Four M8 bolts hold an electrics box to a hollow steel cross member on a crawler chassis. The member is 40 mm deep along the bolt, with 3 mm walls, and would cave in under the 10 kN of each bolt. Design the support that goes inside it: it enters from the rear through a 13.5 mm hole in that wall and bears on the inside of the front wall, which has a 9 mm hole. A 16 mm washer closes the rear. Expect damp inside the member; 800 a year.

The clamping force must go from the washer to the front wall without bending the rear one. A plain tube round the bolt does that, sawn from S235 stock with no other machining.

It is 37 mm long: the member's 40 mm less the front wall. Its end is then level with the rear face, and the washer bears on it.

The outside is 13 mm, so it drops through the 13.5 mm hole. The bore is 9 mm, the same as the hole in front, so the bolt finds its way. The section between them is 69 mm², and 10 kN gives 145 MPa, within S235. Tumbling takes off the saw burrs, and 8 µm of zinc keeps rust away.

CAD program (build123d, mm):

```python
"""Spacer tube. Keeps a bolt of the box from crushing the cross member."""

from build123d import *

LOW = (Align.CENTER, Align.CENTER, Align.MIN)
CLEAR = {2.5: 2.7, 3: 3.4, 4: 4.5, 6: 6.6, 8: 9, 10: 11}  # clearance holes
CROSS_TUBE = (40, 60, 3, 5)
SPACER_D = 13
SPACER_L = CROSS_TUBE[0] - CROSS_TUBE[2]
bore = CLEAR[8]
outside = SPACER_D
thick = SPACER_L

with BuildPart() as part:
    Cylinder(outside / 2, thick, align=LOW)
    Hole(bore / 2)

result = part.part
```
